Air at up to 6 bar moves this non-turning sleeve 25 mm through a punch press spindle, carrying a rotating shaft on two 30 x 55 x 13 mm bearings. With its tail at 0 when home, it slides in 75 mm bushes at 39 to 59 and 110 to 123 mm, and past O-rings. An 85 mm cylinder lies between them: the rear bush's end at 59 mm is the home stop, the floor at 101 mm the far stop. At 5 bar, air must push with at least 564 N both ways. The bearings' outer rings, with a spacer, fill 82 to 189 mm, and a cover with a 3.2 mm spigot, which reaches 3 mm in to clamp them, and four M4 screws on a 66 mm circle closes the end at 192 mm. Behind them a 49 mm lock washer must pass. A dog with a 12 mm head and an M6 shank 9 mm long stands at 7 mm, seated 35.5 mm from the axis. Scale and oil mist reach the nose end. 150 are needed yearly.

The outside slides in bronze and under seals, so the quill is 42CrMo4, turned, nitrided and then ground outside and inside in one holding. The M4 and M6 threads stay soft.

It runs at 74.96 mm, which leaves a 10 mm wall round the bearings for the M4 holes. A collar forms the piston: against the 85 mm cylinder it gives 1,261 mm², or 631 N at 5 bar, off the stops. The collar is 84.8 mm, so the bushes guide and the collar does not rub. An 82 mm boss ahead of it meets the cylinder floor after 25 mm.

Inside, a shoulder with a 51 mm bore backs the rear outer ring and clears the lock washer. Between the seats the bore is relieved to 55.4 mm, which shortens the grinding. The tail is turned down to 73 mm, so the edges of the dog's flat pass under the rear seal at assembly without cutting it.

The model, in FreeCAD:

```python
"""Quill."""

import FreeCAD as App
import Part
from FreeCAD import Vector

EDGE = 0.5
STROKE = 25
RUN_FIT = 0.04
BEARING_D = 55
BEARING_W = 13
LIP_D = 51
SEAL_DEPTH = 2.65
SEAL_W = 4.15
M4_DEPTH = 10
BODY_D = 115
REAR_L = 86
INPUT_AT = 1
INPUT_GAP = 14
RIB_AT = INPUT_AT + BEARING_W
ROOM_AT = RIB_AT + INPUT_GAP + BEARING_W
CYLINDER_D = 85
CYLINDER_END = 57
HOME_AT = 49
DOG_SEAT_R = 35.5
DOG_R = 44
DOG_THREAD_D = 6
QUILL_D, QUILL_AT, QUILL_L = 75, ROOM_AT + 1, 192
TAIL_D, TAIL_L, QUILL_WAIST_D = 73, 14, 55.4  # the dog's seat passes under the rear seal
PISTON_AT, PISTON_L, PISTON_D, PISTON_SEAL_AT, STOP_D = 59, 13, 84.8, 64, 82
STOP_AT = REAR_L + CYLINDER_END - STROKE - QUILL_AT
COVER_CIRCLE = 66
COVER_SCREWS = 4
COVER_ANGLE = 30
COVER_SPIGOT = 3
SPINDLE_AT = 48
THREAD_AT = 64
THREAD_L = 12
JOURNAL_AT = THREAD_AT + THREAD_L  # where the rear bearing starts, from the tail end of the rotating shaft
QUILL_SEAT_AT = SPINDLE_AT + JOURNAL_AT - QUILL_AT


def rim(d, start, end, edge=EDGE):
    """A diameter with a chamfer at each end; a negative edge opens a bore."""
    return [(d - 2 * edge, start), (d, start + abs(edge)), (d, end - abs(edge)), (d - 2 * edge, end)]


ROD_D, PISTON_END = QUILL_D - RUN_FIT, PISTON_AT + PISTON_L
QUILL_OUTSIDE = [*rim(TAIL_D, 0, TAIL_L)[:2], (TAIL_D, TAIL_L), (ROD_D, TAIL_L + 2.5), (ROD_D, PISTON_AT), *rim(PISTON_D, PISTON_AT, PISTON_END),
                 (STOP_D, PISTON_END), (STOP_D, STOP_AT), (ROD_D, STOP_AT), (ROD_D, QUILL_L - 2), (ROD_D - 1.5, QUILL_L)]
QUILL_BORE = [(LIP_D, 0), (LIP_D, QUILL_SEAT_AT), (BEARING_D, QUILL_SEAT_AT), *rim(BEARING_D, 0, QUILL_L, -EDGE)[2:]]
QUILL_WAIST = rim(QUILL_WAIST_D, QUILL_SEAT_AT + BEARING_W + 5, QUILL_L - COVER_SPIGOT - BEARING_W - 5)
DOG_H = DOG_R - DOG_SEAT_R
PISTON_GROOVE = (CYLINDER_D - 2 * SEAL_DEPTH, PISTON_SEAL_AT, SEAL_W)


def half_section(outside, bore=None):
    """The face to revolve: between an outside and a bore, or the axis."""
    bore = bore or [(0, outside[0][1]), (0, outside[-1][1])]
    points = [Vector(d / 2, 0, z) for d, z in outside + bore[::-1]]
    return Part.Face(Part.makePolygon(points + points[:1]))


def band(inner, outer, z, width):
    return half_section([(outer, z), (outer, z + width)], [(inner, z), (inner, z + width)])


def outer_groove(d, z, width):
    return band(d, BODY_D, z, width)


def revolve(face):
    return face.revolve(Vector(0, 0, 0), Vector(0, 0, 1), 360)


part = revolve(half_section(QUILL_OUTSIDE, QUILL_BORE))
part = part.cut(revolve(half_section(QUILL_WAIST)))
part = part.cut(revolve(outer_groove(*PISTON_GROOVE)))

dog_z = HOME_AT - QUILL_AT
part = part.cut(Part.makeBox(DOG_H, TAIL_D, TAIL_L, Vector(DOG_SEAT_R, -TAIL_D / 2, dog_z - TAIL_L / 2)))
part = part.cut(Part.makeCylinder(DOG_THREAD_D / 2, DOG_SEAT_R, Vector(0, 0, dog_z), Vector(1, 0, 0)))

for i in range(COVER_SCREWS):
    angle = COVER_ANGLE + i * 360 / COVER_SCREWS
    at = App.Rotation(Vector(0, 0, 1), angle).multVec(Vector(COVER_CIRCLE / 2, 0, QUILL_L - M4_DEPTH))
    part = part.cut(Part.makeCylinder(4 / 2, M4_DEPTH, at))

result = part.removeSplitter()
Part.show(result)
```
